The upper arm of a small robot is two servos, tail to tail, in a casing of two halves. The rear half is screwed to the servos. This is the front half, for either arm.

- Origin: the upper servo's shaft, at the arm's middle plane, where the halves meet.
- The second shaft is 68 mm below. Each servo is 20 mm wide and 26 mm deep, and its tail ends 30 mm from its shaft.
- Round each shaft, a collar 19.6 mm across stands 1 mm off the front face.
- Brackets turn on both shafts. Their legs lie 16 mm ahead of the middle plane and cover 10 mm round each shaft; they never reach the stretch between 12 and 56 mm down. Past the shaft each leg runs on to its bracket's web, and there, 12 mm from the shaft, two thread collars stand 0.5 mm proud of its inner side.
- In that stretch there is room up to 19 mm ahead.
- The rear half has screw wells 7 mm to each side, 34 mm down. They end in cups 4.6 mm wide and 1 mm deep, whose floors lie 7 mm ahead of the middle plane.
- The arm carries 100 g at its hand and gets knocked in falls.
- 10,000 a year.

The rear half holds the servos, so this half closes the casing and keeps them in line. It is moulded in yellow ABS with 2 mm walls and pulled forward from the mould, which leaves both collar holes in the pull.

The holes are 19.8 mm across and fit round the servo collars. A 1 mm rib beside each servo comes within 0.1 mm of its sides. Near the shafts the face is 15 mm ahead, 1 mm behind the brackets' legs and 0.5 mm behind their thread collars.

The rear half's wells stand in the 8 mm gap between the servo tails. Two 4.4 mm bosses meet them there and enter their cups.

An 8 mm screw reaches 6.4 mm into its boss. A flat face at 15 mm would allow a hole only 6 mm deep under a 2 mm wall. So the middle rises to 17 mm as a hollow crest, which gives 8 mm of depth. It lies in the stretch that the brackets never reach.

The piece is symmetric and fits both arms.

The model, in CadQuery:

```python
"""Upper arm front."""

import math
import cadquery as cq

WALL = 2
DRAFT = 2.5  # degrees, on walls and where the mould's halves shut on each other
PIN_DRAFT = 0.6  # degrees, on bosses, wells and ribs
RIB = 1
BOSS_D, PILOT_D = 4.4, 1.6  # for 2 mm thread-forming screws
LEAD_IN = 0.3
SERVO_W, SERVO_T, SERVO_TAIL = 20, 26, 30  # the tail runs from the shaft to the far end
COLLAR_D = 19.6
SERVO_FACE = SERVO_T / 2
SHELL_FACE = SERVO_FACE + WALL
UPPER_ARM_L = 68
UPPER_ARM = [(4.5, 17.8), (15.3, 12.7), (18.6, -19), (15.6, -71.5), (7, -82)]
UPPER_ARM_BEVELS = [5.3, 5.3, 4.5, 2.6, 2.3, 2.6, 4.5, 5.3, 5.3, 5]
UPPER_ARM_RISE = 8.5
CREST = [(16, -9, -12), (14.5, -9, -56), (9.3, -17, -18), (8.5, -17, -35), (8, -16.2, -52)]
CREST_TOP = -17
# corners of each face, counted along CREST and back along its mirror image
CREST_FACES = [
    (0, 1, 8, 9), (2, 3, 6, 7), (3, 4, 5, 6), (1, 4, 5, 8), (0, 2, 7, 9),
    (0, 1, 2), (1, 2, 3), (1, 3, 4), (9, 8, 7), (8, 7, 6), (8, 6, 5),
]
ARM_SCREWS, ARM_MEET, ARM_RIBS = [(7, -34), (-7, -34)], -7, [-12, -56]


def both(half):
    """A symmetric outline, or set of corners, from its +X half."""
    return [*half, *((-x, *rest) for x, *rest in reversed(half))]


def box(u, v, width, height):
    return [(u + a * width / 2, v + b * height / 2) for a, b in ((-1, -1), (1, -1), (1, 1), (-1, 1))]


def sides(points):
    return list(zip(points, [*points[1:], points[0]]))


def lean(height, angle=DRAFT):
    return abs(height) * math.tan(math.radians(angle))


def inset(outline, by):
    """The outline with its sides moved inward, all alike or each by its own amount."""
    turn = math.copysign(1, sum(a[0] * b[1] - a[1] * b[0] for a, b in sides(outline)))
    lines = []
    for (a, b), step in zip(sides(outline), by if isinstance(by, list) else [by] * len(outline)):
        nu, nv = turn * (a[1] - b[1]) / math.dist(a, b), turn * (b[0] - a[0]) / math.dist(a, b)
        lines.append((nu, nv, nu * a[0] + nv * a[1] + step))
    return [
        ((c * e - f * b) / (a * e - d * b), (a * f - d * c) / (a * e - d * b))
        for (a, b, c), (d, e, f) in zip([lines[-1], *lines], lines)
    ]


def closed(polygons):
    faces = [cq.Face.makeFromWires(cq.Wire.makePolygon(corners, close=True)) for corners in polygons]
    return cq.Workplane(obj=cq.Solid.makeSolid(cq.Shell.makeShell(faces)))


def tower(outline, levels):
    """A flat-sided body through one outline at several levels (y, inset)."""
    rings = [[(u, y, v) for u, v in inset(outline, by)] for y, by in levels]
    polygons = [rings[0], rings[-1]]
    for low, high in zip(rings, rings[1:]):
        polygons += [[a, b, d, c] for (a, b), (c, d) in zip(sides(low), sides(high))]
    return closed(polygons)


def upper_arm_body(wall=0):
    """The half shell's body from its seam: drafted sides, bevels over the last rise, a flat top. With wall: the room in it."""
    straight = SHELL_FACE - UPPER_ARM_RISE
    side = lean(straight)
    if not wall:
        return tower(both(UPPER_ARM), [(0, 0), (-straight, side), (-SHELL_FACE, UPPER_ARM_BEVELS)])
    slopes = [math.atan2(bevel - side, UPPER_ARM_RISE) for bevel in UPPER_ARM_BEVELS]
    knee = straight - wall * math.tan(sum(slopes) / len(slopes) / 2)
    top = [bevel + wall * math.tan(math.pi / 4 - slope / 2) for bevel, slope in zip(UPPER_ARM_BEVELS, slopes)]
    return tower(both(UPPER_ARM), [(1, wall - lean(1)), (-knee, wall + lean(knee)), (wall - SHELL_FACE, top)])


def hollow(body, wall):
    """The room in a convex body, which runs out through the face that looks toward +Y."""
    room = cq.Workplane("XY").box(200, 200, 200)
    for face in body.faces().vals():
        n = face.normalAt()
        step = 1 if n.y > 0.999 else -wall
        plane = cq.Plane(origin=face.Center() + n * step, normal=n)
        room = room.intersect(cq.Workplane(plane).rect(400, 400).extrude(-200))
    return room


def pin(at, start, end, d, draft):
    """A round pin along Y of diameter d at start, which widens toward end by the draft."""
    length = abs(end - start)
    return cq.Workplane(obj=cq.Solid.makeCone(
        d / 2, d / 2 + lean(length, draft), length,
        cq.Vector(at[0], start, at[1]), cq.Vector(0, math.copysign(1, end - start), 0),
    ))


def lead_in(at, mouth, d):
    """The chamfer at the mouth of a hole of diameter d."""
    return pin(at, mouth - LEAD_IN - 0.2, mouth, d - 0.4, 45)


# Shell with its crest
crest_corners = both(CREST)
crest = closed([[crest_corners[i] for i in face] for face in CREST_FACES])
skin = upper_arm_body().union(crest)
part = skin.cut(upper_arm_body(WALL)).cut(hollow(crest, WALL))

# Ribs from the wall up to the sides of the servos
tail_mid = (SERVO_TAIL - SERVO_W / 2) / 2
pockets = [
    tower(
        box(0, z, SERVO_W + 0.2, SERVO_TAIL + SERVO_W / 2 + 0.2),
        [(1, -lean(SERVO_FACE + 1, PIN_DRAFT)), (-20, lean(20 - SERVO_FACE, PIN_DRAFT))],
    )
    for z in (-tail_mid, tail_mid - UPPER_ARM_L)
]
rib_room = upper_arm_body(WALL / 2)
for z in ARM_RIBS:
    rib = tower(box(0, z, 40, RIB), [(-20, -lean(18, PIN_DRAFT)), (-2, 0)])
    for pocket in pockets:
        rib = rib.cut(pocket)
    part = part.union(rib.intersect(rib_room))

# Collar holes
collar_d = COLLAR_D + 0.2
for at in [(0, 0), (0, -UPPER_ARM_L)]:
    hole = cq.Workplane("XZ", origin=(0, 0.5 - SERVO_FACE, 0)).center(*at).circle(collar_d / 2).extrude(20.5 - SERVO_FACE)
    part = part.cut(hole).cut(lead_in(at, -SERVO_FACE, collar_d))

# Screw bosses from their tips to the wall, cored to just under the skin
pilot_floor = CREST_TOP + WALL
for at in ARM_SCREWS:
    part = part.union(pin(at, ARM_MEET, -20, BOSS_D, PIN_DRAFT).intersect(skin))
    pilot = pin(at, pilot_floor, ARM_MEET, PILOT_D - 2 * lean(pilot_floor - ARM_MEET, PIN_DRAFT), PIN_DRAFT)
    part = part.cut(pilot).cut(lead_in(at, ARM_MEET, PILOT_D))

result = part
```
